A robotic mower backs up to its dock and takes 8 A at 29.4 V through two of these contacts, so 4,000 are needed a year. Each sits on the outside of a 4 mm plastic wall with a 6.5 mm hole, over a sealing ring 11 mm across and 1 mm thick, with a rubber lip round its 6.7 mm bore, and meets a sprung dock pin that may land up to 8 mm off centre. Inside the wall it connects to a cable lug for M6, 0.8 mm thick; the outside is rained on and hosed, and the pin rubs it at every docking.

The contact has to carry current through a sealed wall and forgive poor aim. I turn it from free-cutting brass in one piece, so there is no joint in the current path, and plate it with 5 µm of nickel against corrosion.

The head is 22 mm across, which leaves a flat 17 mm wide inside its 2.5 mm edge radius. The rounded edge lets a pin slide on. At 4 mm thick the head presses the sealing ring flat. The first 2 mm under the head are a plain neck 6.4 mm across, which centres the ring within 0.15 mm and itself within 0.05 mm in the hole, so the lip hangs at most 0.1 mm over the hole's edge. Round a bare 4.6 mm relief the ring could slip 1.05 mm sideways, which would hang its lip 0.95 mm over the edge and let water in.

The M6 stud is 17 mm long. Seal, wall and lug take 5.8 mm, which leaves 11.2 mm for a thin nut and a lock nut. The first clamps the head to the wall and the second holds the lug, so the electrical joint doesn't loosen if the plastic creeps. A relief 4.6 mm across and 2 mm long parts the thread from the neck; it stops 1 mm short of the thin nut, which so has thread all through. Even there, 8 A means only 0.5 A/mm².

Two flats milled 20 mm apart on the head let a thin spanner hold it while the nuts are tightened. A lock nut M6 can take 3 N m to run on, but with 650 N of clamp, about 22 MPa on the plastic under the thin nut's 8.9 mm bearing face, the sealing ring's friction alone holds the head against only some 0.6 N m, and the contact would spin. The flats stay clear of the 17 mm flat that the pin lands on. They are fitted at top and bottom, so that the head keeps its full rounded edge at the sides.

The part in build123d (millimetres):

```python
"""Charging contact."""

import math
from build123d import *

CONTACT_D = 22
CONTACT_H = 4
CONTACT_STUD = 17
CONTACT_NECK_D = 6.4  # centres the sealing ring
CONTACT_NECK_L = 2
CONTACT_FLATS = 20  # across them, for a thin spanner


def rounded(corners, inset=0.0, least=1.0):
    """The face inside corners (x, y, radius) that run anticlockwise, moved in by inset; no round corner gets tighter than least."""
    ends = []
    for k, (x, y, *radius) in enumerate(corners):
        here = Vector(x, y)
        come, go = (here - Vector(*corners[k - 1][:2])).normalized(), (Vector(*corners[(k + 1) % len(corners)][:2]) - here).normalized()
        turn = math.atan2(come.cross(go).Z, come.dot(go))
        left, inward = math.copysign(1, turn), Vector(-come.Y - go.Y, come.X + go.X)
        here += inward * (inset / (1 + come.dot(go)))
        r = max(radius[0] - left * inset, least) if radius and radius[0] else 0
        reach = r * math.tan(abs(turn) / 2)
        ends.append((here - come * reach, here + inward.normalized() * (left * r * (1 / math.cos(turn / 2) - 1)), here + go * reach, r))
    edges = []
    for k, (start, middle, end, r) in enumerate(ends):
        edges += [Edge.make_three_point_arc(start, middle, end)] if r else []
        edges.append(Edge.make_line(end, ends[(k + 1) % len(ends)][0]))
    return Face(Wire(edges))


def revolved(section, inset=0.0):
    """A section (radius, z) turned about Z."""
    with BuildPart() as body:
        with BuildSketch(Plane.XZ):
            add(rounded(section, inset))
            Rectangle(1000, 1000, align=(Align.MAX, Align.CENTER), mode=Mode.SUBTRACT)
        revolve(axis=Axis.Z)
    return body.part


def contact_section():
    neck, end = CONTACT_NECK_D / 2, -CONTACT_NECK_L
    return [(0, -CONTACT_STUD), (2.4, -CONTACT_STUD), (3, 0.6 - CONTACT_STUD), (3, end - 2), (2.3, end - 1.3), (2.3, end), (neck, end), (neck, 0), (CONTACT_D / 2, 0), (CONTACT_D / 2, CONTACT_H, 2.5), (0, CONTACT_H)]  # M6 stud with its relief and neck


with BuildPart() as contact:
    add(revolved(contact_section()))
    with Locations([(0, side * CONTACT_FLATS, 0) for side in (1, -1)]):  # the flats, at top and bottom as fitted
        Box(2 * CONTACT_D, CONTACT_FLATS, 3 * CONTACT_H, mode=Mode.SUBTRACT)

result = contact.part
```
